Between a skimmer's dirt room and its pump sits a screen that the owner lifts out and rinses. This is its frame. The datum is the collar it lies on, z up, in mm.

- The well inside the collar is 218 × 343 across its middles, with slightly tapering walls. Its sides bow out by 2.3 and its ends by 12, and its corners have a radius of 27.
- A step 31 wide stands in each end of the well, reaching in to y = ±165.5. The rear (+y) step's top is at z = -7.5 and the front (-y) one's at -24.
- A sealed housing passes down through the screen. At this level it is 95.3 × 191.3 with 20 corners, centred at y = 28.
- Water passes through the screen toward +z at 3.8 m³/h. The skimmer works turned over, so in use that is downward. Ribs above the frame at z = 2 to 2.3 may support it.
- Panes must stop 0.3 mm particles.
- It must not seat the wrong way round.
- Pool water and hand cleaning; 50,000 a year, without gluing.

The screen is 0.25 mm polyester mesh, and PP is injection moulded over it. That fixes the mesh along every rib without glue.

A 2 mm flange lies on the collar and overlaps the well by 5.5 mm all round. A skirt 7 mm deep drops into the well with about 0.4 mm to spare, so wet hands can still lift the frame out. Ribs 2.4 mm wide split the mesh into small panes. The flange is exactly as high as the supports above allow, so they back it when dirt raises the suction.

The opening for the housing is 96 × 192 mm. This leaves about 0.37 mm a side for easy fitting, at the price of a gap that grit up to 0.37 mm can pass, and up to about 0.7 mm on one side if the frame lies against the housing on the other. So the panes stop 0.3 mm particles, but this gap does not.

Two keys at the front reach down to z = -23, 1 mm above the low step. Turned round, they land on the high step and hold their end of the frame 15.5 mm up, which nobody can miss.

CAD program (CadQuery, mm):

```python
"""Filter frame."""

import cadquery as cq
from math import cos, radians, sin, tan

BASE_WALL = 3
DRAFT, RIB_DRAFT = 1, 0.6
MESH_T = 0.5
RIM_Z = 120
TUB = (112, 174.5, 30)
LEDGE_TOPS = (109.5, 93)
FILTER_T = 2
HEAD_Y = 4
POD_W = 96
POD_L = 192
POD_R = 20
POD_MID = 24
SIDES = (1, -1)
FAR = 300


def rect(w, l, r, at, z):
    wire = cq.Workplane("XY", origin=(*at, z)).rect(w, l).val()
    return wire.fillet2D(r, wire.Vertices()) if r else wire


def prism(w, l, r, at, z0, z1, draft=0):
    """The outline at z0, carried to z1 and leaning in on the way by the draft."""
    by = abs(z1 - z0) * tan(radians(draft))
    start, end = rect(w, l, r, at, z0), rect(w - 2 * by, l - 2 * by, r and r - by, at, z1)
    return cq.Workplane(obj=cq.Solid.makeLoft([start, end], True))


def rib(w, l, at, z0, z1):
    """A wall of this size at its free edge z0, growing toward its root z1."""
    return prism(w, l, 0, at, z0, z1, -RIB_DRAFT)


def polar(r, angle):
    return r * cos(radians(angle)), r * sin(radians(angle))


def rim_outline(size, by, z, bow=2, brow=74):
    """The plan of the well's outer face, moved in by a distance: bowed sides and ends, which meet its corners at the angles bow and brow."""
    a, b, r = (v - by for v in size)
    (c0, s0), (c1, s1) = polar(1, bow), polar(1, brow)
    p, q = a - r * (c0 - c1), b - r * (s1 - s0)
    side_r = (p * (1 - s1) - q * c1) / ((1 - c0) * (1 - s1) - s0 * c1)
    x, y = a - side_r * (1 - c0) - r * c0, (side_r - r) * s0
    start, middle, end = ((x + u, y + v) for u, v in (polar(r, t) for t in (bow, (bow + brow) / 2, brow)))
    half = [(start[0], -start[1]), (a, 0), start, middle, end, (0, b), (-end[0], end[1]), (-middle[0], middle[1])]
    ring = [(s * u, s * v) for s in SIDES for u, v in half]
    plan = cq.Workplane("XY", origin=(0, 0, z)).moveTo(*ring[0])
    for i in range(0, 16, 2):
        plan = plan.threePointArc(ring[i + 1], ring[(i + 2) % 16])
    return plan.close()


def rim_prism(size, by, z0, z1, draft):
    start = rim_outline(size, by, z0).val()
    end = rim_outline(size, by + abs(z1 - z0) * tan(radians(draft)), z1).val()
    return cq.Workplane(obj=cq.Solid.makeLoft([start, end], True))


def filter_hole(by, z0, z1, draft=0):
    return prism(POD_W + 2 * by, POD_L + 2 * by, POD_R + by, (0, HEAD_Y + POD_MID), z0, z1, draft)


def make_filter_mesh(z):
    return rim_outline(TUB, 1, z).extrude(MESH_T).cut(filter_hole(3, z, z + MESH_T))


def make_filter_frame():
    """Its flange lies on the collar at z = 0. The sealed housing passes through its opening, and the ribs above back it against the suction."""
    frame = rim_prism(TUB, -2.5, 0, FILTER_T, DRAFT).union(rim_prism(TUB, BASE_WALL + 0.4, 0, -7, 2))

    panes = rim_prism(TUB, BASE_WALL + 2.4, FILTER_T + 1, -8, -DRAFT)
    panes = panes.cut(filter_hole(6.5, FILTER_T, -8, DRAFT))
    for y in (-110, -40, 30, 100):
        panes = panes.cut(rib(2 * FAR, 2.4, (0, y), -9, FILTER_T))
    for x in (-24, 24):
        panes = panes.cut(rib(2.4, 2 * FAR, (x, 0), -9, FILTER_T))

    frame = frame.cut(panes)
    frame = frame.cut(filter_hole(0, FILTER_T, -8, -DRAFT))
    frame = frame.cut(filter_hole(4.6, 0, -8, -DRAFT).cut(filter_hole(2.2, 0, -8, DRAFT)))

    key_foot, skirt = LEDGE_TOPS[1] + BASE_WALL + 1 - RIM_Z, TUB[1] - BASE_WALL - 1.4
    for side in SIDES:  # turned round, these keys stand their end 15.5 proud
        frame = frame.union(rib(1.8, 9, (side * 7, 4.5 - skirt), key_foot, FILTER_T - MESH_T))
    return frame.cut(make_filter_mesh(FILTER_T - MESH_T))


result = make_filter_frame()
```
